Inside a robot's sealed electronics box, one part must carry the battery and the circuit board without a new hole in the box. Datum: the middle of the box's floor.

- Room: 88 x 88 mm, corners cut off by 12 mm.
- The box has two bosses, 6.5 mm across and 6 mm high, at x ±38, y 0, with pilots for 2.9 mm tapping screws.
- Board: x -42 to 42 and y -11 to 42, its two corners at y 42 cut off by 10.5 mm; 1.6 mm thick, underside at z = 8, holes at those bosses and at x ±28, y 37.5. Its screws are 9.5 mm long.
- Battery: 72 x 20 x 34 mm, 110 g, centred at x -3.5, y -23.5, on a 1.5 mm pad. A 12 x 1.2 mm strap holds it.
- A leak sensor, 8 x 18 mm, lies on the floor at x 39, y -22 and must stay bare.

The boat may roll right over. Five a year.

The board's own screws can hold everything, so the tray needs none of its own. Two caps fit over the box's bosses, and their 2 mm tops are clamped between boss and board. Two more bosses, 8 mm high overall with 2.3 mm pilots, carry the board's other edge.

It is ABS, printed flat and solid, which suits five a year. The floor is 3 mm thick and stays 0.4 mm clear of the walls.

Fences, 1.6 mm thick and 8 mm high, surround the battery with 0.4 mm of play and keep it from sliding. The strap holds it when the boat rolls over. It runs through two slots and under a bridge, in a groove 1.4 mm deep, so the tray still lies flat on the floor. One corner is cut away round the leak sensor, so that water on the floor reaches it.

The part in FreeCAD (millimetres):

```python
"""Tray. Carries the board and the battery; its underside is z = 0"""

import math
import FreeCAD as App
import Part
from FreeCAD import Vector

M3_CLEAR = 3.4
TAPPING_PILOT = 2.3
BOX_W = 94
BOX_WALL = 3
ROOM_CUT = 12
ROOM_R = 6.5
BOX_BOSSES = [(-38, 0), (38, 0)]
BOSS_D = 6.5
BOX_BOSS_H = 6
TRAY_T, TRAY_PLAY, TRAY_WALL, TRAY_WALL_H, TRAY_BOSS_H, TRAY_CAP_D = 3, 0.4, 1.6, 8, 5, 10.5
TRAY_BOSSES = [(-28, 37.5), (28, 37.5)]
BATTERY, BATTERY_AT = (72, 20, 34), (-3.5, -23.5)
STRAP_W = 12
STRAP_T = 1.2
PROBE_L = 18
PROBE_W = 8
PROBE_AT = (39, -22)


def room_outline(height, grow=0.0):
    """The inside of the box, cut off at the corners so that the lid's screws stay outside the seal."""
    h = BOX_W / 2 - BOX_WALL + grow
    c = h - (ROOM_CUT + grow * (2 - math.sqrt(2)))
    corners = [(h, -c), (h, c), (c, h), (-c, h), (-h, c), (-h, -c), (-c, -h), (c, -h)]
    points = [Vector(x, y, 0) for x, y in corners]
    prism = Part.Face(Part.makePolygon(points + points[:1])).extrude(Vector(0, 0, height))
    upright = [e for e in prism.Edges if e.BoundBox.ZLength > height / 2]
    return prism.makeFillet(ROOM_R + grow, upright)


def centred_box(size_x, size_y, size_z, x, y, z=0):
    """A box centred on x, y that stands on z."""
    return Part.makeBox(size_x, size_y, size_z, Vector(x - size_x / 2, y - size_y / 2, z))


length, width, _ = BATTERY
bat_x, bat_y = BATTERY_AT

tray = room_outline(TRAY_T, -TRAY_PLAY)
sump_x = PROBE_AT[0] - PROBE_W / 2 - TRAY_PLAY
sump_y = PROBE_AT[1] + PROBE_L / 2 + TRAY_PLAY
tray = tray.cut(Part.makeBox(BOX_W, BOX_W, TRAY_T, Vector(sump_x, sump_y - BOX_W, 0)))  # sump for the leak probe

added = []
removed = []

# fences round the battery
fence_x = (length + 2 * TRAY_PLAY + TRAY_WALL) / 2
fence_y = (width + 2 * TRAY_PLAY + TRAY_WALL) / 2
for i in (-1, 1):
    added.append(centred_box(TRAY_WALL, width / 2, TRAY_WALL_H, bat_x + i * fence_x, bat_y, TRAY_T))
    for j in (-1, 1):
        added.append(centred_box(length / 5, TRAY_WALL, TRAY_WALL_H,
                                 bat_x + i * length / 4, bat_y + j * fence_y, TRAY_T))

for x, y in TRAY_BOSSES:
    added.append(Part.makeCylinder(BOSS_D / 2, TRAY_BOSS_H, Vector(x, y, TRAY_T)))
    removed.append(Part.makeCylinder(TAPPING_PILOT / 2, TRAY_T + TRAY_BOSS_H, Vector(x, y, 0)))

for x, y in BOX_BOSSES:  # caps over the box's bosses, clamped under the board
    added.append(Part.makeCylinder(TRAY_CAP_D / 2, TRAY_BOSS_H, Vector(x, y, TRAY_T)))
    removed.append(Part.makeCylinder((BOSS_D + TRAY_PLAY) / 2, BOX_BOSS_H, Vector(x, y, 0)))
    removed.append(Part.makeCylinder(M3_CLEAR / 2, TRAY_T + TRAY_BOSS_H, Vector(x, y, 0)))

# the strap runs under a bridge
removed.append(centred_box(STRAP_W + 1, width + 2 * STRAP_T, STRAP_T + 0.2, bat_x, bat_y))
for j in (-1, 1):
    removed.append(centred_box(STRAP_W + 1, STRAP_T + 0.8, TRAY_T, bat_x, bat_y + j * (width + STRAP_T) / 2))

tray = tray.multiFuse(added).removeSplitter()
for tool in removed:
    tray = tray.cut(tool)

result = tray.removeSplitter()
Part.show(result)
```
